I need the lengthwise rail for the nose of our car carrier's lower bed. Two lie on the deck, centred 410 mm either side of the middle, and tie the cross planks together so that one plank never takes a whole axle.

Measure from the rail's front lower edge. It lies on an aluminium end plate for the first 100 mm, then on eleven aluminium planks, 217 mm wide at 220 mm pitch, as far as 2,520 mm. There the deck turns down by 19.65 degrees and the next rail carries on. The front end butts against the upright back of a winch beam, and the two rails together take the winch's 35.6 kN pull as a push.

A car's axle weighs 9 kN, double in a bump. Cars straddle the rails, so stay under 120 mm high. The winch motor reaches 305 mm from the middle, and tyres run outside 550 mm. We need 120 a year, and all the other deck rails, 59 m a trailer in total, will use your section.

The rail has to be stiff upright, weld to aluminium planks and be cheap by the metre. At 59 m a trailer an extrusion die pays, so it is an I-section in 6061-T6, sawn to length.

I make it 100 mm high and 70 wide, with an 8 mm web and flanges that thicken from 8 mm at the edge to 10 at the web. The wide lower flange gives a seam on both sides at every plank. Its second moment is about 3.0 million mm⁴. If one plank gives way under half a bumped axle, 9 kN, the rail bridges 440 mm between the neighbours at 9,000 × 440 / 4 / 59,700 = 17 MPa. Half the winch's pull adds 17,800 / 1,916 = 9 MPa.

The front end is square, to bear flat on the winch beam. The rear end is mitred at 9.8 degrees, half the bend, so that both rails meet on one face. That makes the top 17 mm longer than the 2,520 mm underside.

The part in CadQuery (millimetres):

```python
"""Nose rail."""

from math import atan2, degrees, dist, radians, tan
import cadquery as cq

SIDES = (-1, 1)


def slope(a, b):
    return degrees(atan2(b[1] - a[1], b[0] - a[0]))


RAIL_H = 100
RAIL_WEB = 8
RAIL = [(s * y, z) for s in SIDES for y, z in [(35, 0), (35, 8), (RAIL_WEB / 2, 10), (RAIL_WEB / 2, 90), (35, 92), (35, RAIL_H)][::s]]
NOSE_Z = 1470
DECK_Z = 1020
FLOOR = [(180, NOSE_Z), (2700, NOSE_Z), (3960, DECK_Z), (8810, DECK_Z), (13560, DECK_Z)]  # under the raised rails

length = dist(FLOOR[0], FLOOR[1])
ways = [slope(a, b) for a, b in zip(FLOOR, FLOOR[1:])]
bevel = (ways[0] - ways[1]) / 2  # mitre to the sloping rail
lean = tan(radians(bevel))

# Everything beyond the mitred end
waste = (
    cq.Workplane("XZ")
    .polyline([
        (length - RAIL_H * lean, -RAIL_H),
        (length + 2 * RAIL_H * lean, 2 * RAIL_H),
        (length + 2 * RAIL_H, 2 * RAIL_H),
        (length + 2 * RAIL_H, -RAIL_H),
    ])
    .close()
    .extrude(RAIL_H, both=True)
)

result = (
    cq.Workplane("YZ")
    .polyline(RAIL)
    .close()
    .extrude(length + RAIL_H)
    .cut(waste)
)
```
